- Removable rear cover of a robot's cable box, with every outside connection on it.
- Datum: middle of the lower edge.
- Box rim: 196 × 268, window 140 × 248. M6 threads at ±89, heights 14, 94, 174 and 254.
- A foam gasket 10 mm wide lies round the window; washers hold a 1.6 mm gap.
- To carry: a size 24 B motor connector (cut-out 35 × 108, four M5 at 32 × 130, flange 43 × 140); an M20 data socket; an M8 earth stud; two M14 air unions with 17 mm hexagons; an M16 gripper socket; an M16 vent.
- Connector shells and stud must be earthed through the panel.
- Plugs are pushed and pulled by hand. Hosed floors, dust.
- Quantity: 1,000 a year.

The panel must press a gasket evenly and conduct. It is flat DC01, 3 mm thick, laser-cut and zinc-plated rather than painted, so that the stud and the round sockets' shells touch conducting metal. The motor connector's shell is painted, so its contact must be measured.

Its outline follows the rim, and eight screws 80 mm apart along both sides squeeze the foam. All of them lie outside the gasket.

The motor connector is the largest, so it takes the middle, at height 88. The air unions stand in a column at −48, at heights 50 and 90, with the gripper socket above them at 135. That leaves about 17 mm between a union's hexagon and the connector's flange. The vent is on the other side, at +50. The data socket and the earth stud share height 190, above the motor connector, 80 mm apart. The holes for the sockets, unions and vent are 0.5 mm over their threads; the stud's is 9 mm.

CAD program (build123d, mm):

```python
"""Connector panel, drawn in its place on the box: Y runs across and Z upward from the middle of the lower edge, and the outer face lies at X = 188.6."""

from collections import namedtuple
from build123d import *

DRAFT = 2


def corners(x, y, centre=(0, 0)):
    return tuple((centre[0] + i * x / 2, centre[1] + j * y / 2) for i, j in ((1, 1), (-1, 1), (-1, -1), (1, -1)))


def frame(origin, z, x=(1, 0, 0)):
    return Plane(origin, x_dir=x, z_dir=z).location


def up(z):
    return Pos(0, 0, z)


FAR = (0, 1, 0)


def turned(*profile):
    """A solid of revolution about Z through (radius, z) or (radius, z, corner radius)."""
    with BuildPart(mode=Mode.PRIVATE) as part:
        revolve(Plane.XZ * outline(*profile), Axis.Z)
    return part.part


def outline(*points):
    """A face through (x, y) or (x, y, corner radius)."""
    with BuildSketch(mode=Mode.PRIVATE) as sketch:
        flat = [p[:2] for p in points]
        area = sum(a[0] * b[1] - b[0] * a[1] for a, b in zip(flat, flat[1:] + flat[:1]))
        Polygon(*(flat if area > 0 else flat[::-1]), align=None)
        for x, y, *radius in points:
            if radius:
                fillet(sketch.vertices().sort_by_distance((x, y, 0))[0], radius[0])
    return sketch.sketch


def block(points, z0, z1, edge=0, taper=DRAFT):
    """An outline drawn from z0 to z1 with draft, its far edges rounded."""
    with BuildPart(mode=Mode.PRIVATE) as part:
        extrude(up(z0) * outline(*points), abs(z1 - z0), taper=taper)
        if edge:
            fillet(part.faces().sort_by(Axis.Z)[-1].edges(), edge)
        if z1 < z0:
            mirror(about=Plane.XY.offset(z0), mode=Mode.REPLACE)
    return part.part


def rounded_box(x, y, radius, centre=(0, 0)):
    return tuple((*p, radius) for p in corners(x, y, centre))


STOCK = 4  # left on a cast face that is machined
LEAD = 1  # chamfer at the mouth of a seat
CLEARANCE = {3: 3.4, 5: 5.5, 6: 6.6, 8: 9, 10: 11, 12: 13.5, 16: 17.5, 24: 26}
DRILL_POINT = 0.3  # of the diameter, at 118 degrees
Seat = namedtuple("Seat", "name at d floor top inner fit", defaults=(0, False))
Pad = namedtuple("Pad", "name at length width top radius", defaults=(STOCK, 12))
Notch = namedtuple("Notch", "name at length depth", defaults=(2,))  # a right-angled V along X
Mouth = namedtuple("Mouth", "name at d top", defaults=(0,))  # the lead-in of a seat that was cut from its other end
Holes = namedtuple("Holes", "name at points d depth kind size pitch thread", defaults=("drill", 0, 0, 0))


def cutters(feature):
    """What a feature takes away."""
    f = feature
    if isinstance(f, Pad):
        return [f.at * block(rounded_box(f.length, f.width, f.radius), 0, f.top + 1, taper=0)]
    if isinstance(f, Notch):
        return [f.at * Plane.YZ.location * block(((0, -f.depth), (f.depth + 1, 1), (-f.depth - 1, 1)), -f.length / 2, f.length / 2, taper=0)]
    r = f.d / 2
    if isinstance(f, Mouth):
        return [f.at * turned((0, -2 * LEAD), (r - LEAD, -2 * LEAD), (r + LEAD, 0), (0, 0))]
    if isinstance(f, Seat):
        rim = ((r, f.top - LEAD), (r + LEAD + 0.5, f.top + 0.5)) if f.fit else ((r, f.top + 0.5),)
        return [f.at * turned((f.inner / 2, f.floor), (r, f.floor), *rim, (f.inner / 2, f.top + 0.5))]
    tip = 0 if f.kind in ("spot", "bore") else DRILL_POINT * f.d
    mouth = ((r, -f.thread), (f.size / 2, -f.thread), (f.size / 2, 0)) if f.kind == "tap" else ((r, 0),)
    hole = turned((0, -f.depth - tip), (r, -f.depth), *mouth, (0, 0))
    return [f.at * Pos(*point) * hole for point in f.points]


def machine(*features):
    for feature in features:
        add(cutters(feature), mode=Mode.SUBTRACT)


def pierced(at, points, d, thick):
    return Holes("cut", at, points, d, thick, "spot")


UNION = 14
GRIPPER_SOCKET = 16
BOX_LENGTH, BOX_HEIGHT = 184, 268
BOX_WIDTH, RIM_WIDTH, RIM_LIP = 160, 196, 10
BOX_THICK = 3
GASKET_GAP = 1.6
FRONT_WALL, BOX_RIM, PANEL = (frame((x, 0, 0), (1, 0, 0), FAR) for x in (BOX_THICK, BOX_LENGTH, BOX_LENGTH + GASKET_GAP + BOX_THICK))
RIM_OUTLINE, GASKET_OUTLINE, RIM_WINDOW = (rounded_box(width - 2 * less, BOX_HEIGHT - 2 * less, 3, (0, BOX_HEIGHT / 2))
                                           for width, less in ((RIM_WIDTH, 0), (BOX_WIDTH, 0), (BOX_WIDTH, RIM_LIP)))
PANEL_SCREWS = tuple((side * (RIM_WIDTH + BOX_WIDTH) / 4, BOX_HEIGHT / 2 + 80 * (k - 1.5)) for side in (1, -1) for k in range(4))
MOTOR_SOCKET, DATA_SOCKET, EARTH_STUD = (0, 88), (-40, 190), (40, 190)
PANEL_UNIONS, PANEL_SOCKET, PANEL_VENT = ((-48, 50), (-48, 90)), (-48, 135), (50, 50)
MOTOR_CUTOUT, MOTOR_SOCKET_SCREWS = (35, 108, 3), corners(32, 130, MOTOR_SOCKET)  # heavy-duty connector, size 24 B
PANEL_HOLES = [(PANEL_SCREWS, CLEARANCE[6]), (MOTOR_SOCKET_SCREWS, CLEARANCE[5]), ((DATA_SOCKET,), 20.5), ((EARTH_STUD,), CLEARANCE[8]),
               (PANEL_UNIONS, UNION + 0.5), ((PANEL_SOCKET, PANEL_VENT), GRIPPER_SOCKET + 0.5)]

with BuildPart() as panel:
    extrude(PANEL * outline(*RIM_OUTLINE), -BOX_THICK)
    extrude(PANEL * outline(*rounded_box(*MOTOR_CUTOUT, MOTOR_SOCKET)), -BOX_THICK, mode=Mode.SUBTRACT)
    machine(*[pierced(PANEL, points, d, BOX_THICK) for points, d in PANEL_HOLES])

result = panel.part
```
